A small toy quadcopter stands on four plastic tubes. Each needs a soft foot that keeps it from sliding and marking furniture. Sizes in mm, measured from the tube's flat lower end.

- The tube ends 3 above the floor. Its flat end is 6 across.
- The foot goes into a 3 hole through a wall 1 thick, pushed in from below by hand, without adhesive.
- Above the wall is a space 5.8 across. Motor leads cross it from 2.4 up and must stay free.
- It must not pull out in handling.
- The aircraft, up to 80 g, may land on one foot from 850, with 0.67 J.
- 800,000 a year.

Silicone grips smooth floors, leaves no marks and squeezes through a small hole, so foot and fastening can be one moulded piece.

The pad is 5.4 mm across, just inside the tube's flat end, and 3 mm high. Its lower edge is rounded by 0.6 mm. It softens a landing but cannot absorb one alone: 0.67 J in about 69 mm³ is nearly 10 J/cm³, so the tube must take much of it.

The stem is 3.1 mm thick in the 3 mm hole, a light squeeze that stops rattling. Above the wall a 4.4 mm barb overlaps the hole by 0.7 mm all round. Its top is tapered to lead in, and a 1.3 mm hollow in the end lets it give.

The barb rises 1.2 mm above the wall, to 2.2 mm from the tube's end, which leaves 0.2 mm under the leads.

The part in build123d (millimetres):

```python
"""Foot. z = 0 is the floor; the tube's flat lower end lies at z = 3."""

from build123d import *

WALL = 1.0
TUBE_BOTTOM = 3
FOOT_D = 5.4
FOOT_STEM, FOOT_BARB, FOOT_BARB_H, FOOT_LAND, FOOT_CORE = 3, 4.4, 1.2, 0.6, 1.3

with BuildPart() as foot:
    with BuildSketch(Plane.XZ) as section:
        stem, lip = FOOT_STEM / 2 + 0.05, TUBE_BOTTOM + WALL
        Polygon((0, 0), (FOOT_D / 2, 0), (FOOT_D / 2, TUBE_BOTTOM), (stem, TUBE_BOTTOM), (stem, lip), (FOOT_BARB / 2, lip), (FOOT_BARB / 2, lip + FOOT_LAND),
                (stem - 0.2, lip + FOOT_BARB_H), (0, lip + FOOT_BARB_H), align=None)
        fillet(section.vertices().group_by(Axis.Y)[0].sort_by(Axis.X)[-1], 0.6)
    revolve(axis=Axis.Z)
    with Locations((0, 0, lip + FOOT_BARB_H)):  # lets the barb give as it goes in
        Hole(FOOT_CORE / 2, FOOT_LAND)

result = foot.part
```
